Design the lower side member of a spraying robot's welded frame. It runs from y = -150 to y = 1,600. We need 200 a year, one for each side, preferably identical.

It rests on an idler hanger at y 1,335 and, in the worst case, a castor bearing at y 10. Take 1,820 N spread evenly between them. Posts 40 wide stand on top at y 30, 450, 1,075 and 1,580.

From below come:
- M10 bearing bolts at y 282.5 and 387.5, with nuts on top
- M6 screws for a castor bearing at y -15 and 35
- M6 screws for a motor plate at y 90 and 195
- on the left only, M6 screws for sensors at y -75, -45, 1,545 and 1,575

On the right, hose clips go on the outer side at y 520 and 880, with 4.2 tapping screws. Everything screwed on below must seat flat. It gets wet with spray chemicals.

The rail is a straight beam with many screw points, so I saw it from 40 × 40 × 2 tube in S235, which welds readily to the 40 wide posts. At the weakest section, the bolt holes at y 387.5, the moment is 1.374 × 378 × 947 / 2 = 246 N m; over about 2,370 mm³ that gives 104 MPa.

A 2 mm wall holds only two turns of an M6 thread. The eight M6 points are therefore 9 mm holes for rivet nuts, countersunk so that the lips lie flush and the plates seat flat.

An M10 nut tightened across the hollow tube would crush it. The top wall has 16.5 holes for welded sleeves, which carry the nut's force to the lower wall; the bolt holes are 11.

Two 3.4 pilots in one side take the clip screws. Both rails get every hole, which leaves a few unused but needs only one drilling jig. Powder coating follows welding.

The part in build123d (millimetres):

```python
"""Lower rail."""

from build123d import *

LEFT = (-1, 0, 0)
AHEAD = (0, 1, 0)
UP = (0, 0, 1)
DOWN = (0, 0, -1)
SIDES = (-1, 1)
CUT = Mode.SUBTRACT
CLEAR = {3: 3.4, 4: 4.5, 5: 5.5, 6: 6.6, 8: 9, 10: 11}  # clearance holes of metric screws
RIVET_NUTS, RIVET_LIP = {5: (7, 12, 5.5), 6: (9, 14, 6)}, 0.5  # hole, length as set, plain part before the thread
DECK_L = 1600
TUBE = 40
RAIL_WALL = 2
PILLOW_BOLTS = 105
FRAME_REAR = -150
CRUSH_HOLE = 16.5
VENT_D = 3.4
HOSE_CLIP_Y = (520, 880)
DRIVE_Y = 335
RAIL_SENSOR_Y = (-60, 1560)
RAIL_SENSOR_PITCH = 30
SENSOR_SCREW_Y = [y + s * RAIL_SENSOR_PITCH / 2 for y in RAIL_SENSOR_Y for s in SIDES]
MOTOR_SCREW_Y = (90, 195)
ROCKER_Y = 10
JOURNAL_SCREWS = 50
JOURNAL_SCREW_Y = [ROCKER_Y + s * JOURNAL_SCREWS / 2 for s in SIDES]


def place(point=(0, 0, 0), z=UP, x=None):
    """A place whose own z points along z."""
    z = Vector(z)
    across = AHEAD if abs(z.X) > 0.9 else Vector(AHEAD if abs(z.Z) > 0.1 else UP).cross(z)
    return Location(Plane(origin=point, z_dir=z, x_dir=x or across))


def barrel(d, starts, along, length, mode=Mode.ADD):
    """A cylinder from each of the starts."""
    with Locations([place(start, along) for start in starts]):
        Cylinder(d / 2, length, align=(Align.CENTER, Align.CENTER, Align.MIN), mode=mode)


def holes(d, starts, along, depth):
    barrel(d, starts, along, depth, CUT)


def nut_holes(d, starts, along, wall):
    """For rivet nuts, countersunk so that their lips lie flush."""
    r = RIVET_NUTS[d][0] / 2
    tool = turned([(0, 0), (r + RIVET_LIP, 0), (r, RIVET_LIP), (r, wall), (0, wall)], Mode.PRIVATE)
    with Locations([place(start, along) for start in starts]):
        add(tool, mode=CUT)


def outline(corners, plane=Plane.XY, r=0):
    with BuildSketch(plane) as sketch:
        Polygon(*corners, align=None)
        if r:
            fillet(sketch.vertices(), r)
    return sketch.sketch


def turned(corners, mode=Mode.ADD):
    """A body of revolution about z, from its corners (radius, z)."""
    return revolve(outline(corners, Plane.XZ), Axis.Z, mode=mode)


def square_tube(size, wall, length, start=(0, 0, 0), along=UP):
    with BuildSketch(Plane(place(start, along))) as sketch:
        RectangleRounded(size, size, 2 * wall)
        RectangleRounded(size - 2 * wall, size - 2 * wall, wall, mode=CUT)
    extrude(sketch.sketch, length)


def sleeved_holes(starts, along):
    """The nut bears through a welded sleeve on the far wall, so that the tube isn't crushed."""
    holes(CLEAR[10], starts, along, TUBE)
    holes(CRUSH_HOLE, starts, along, RAIL_WALL)


with BuildPart() as rail:
    square_tube(TUBE, RAIL_WALL, DECK_L - FRAME_REAR, (0, FRAME_REAR, 0), AHEAD)
    sleeved_holes([(0, DRIVE_Y + s * PILLOW_BOLTS / 2, TUBE / 2) for s in SIDES], DOWN)
    nut_holes(6, [(0, y, -TUBE / 2) for y in (*MOTOR_SCREW_Y, *JOURNAL_SCREW_Y, *SENSOR_SCREW_Y)], UP, RAIL_WALL)
    holes(VENT_D, [(TUBE / 2, y, 0) for y in HOSE_CLIP_Y], LEFT, RAIL_WALL)

result = rail.part
```
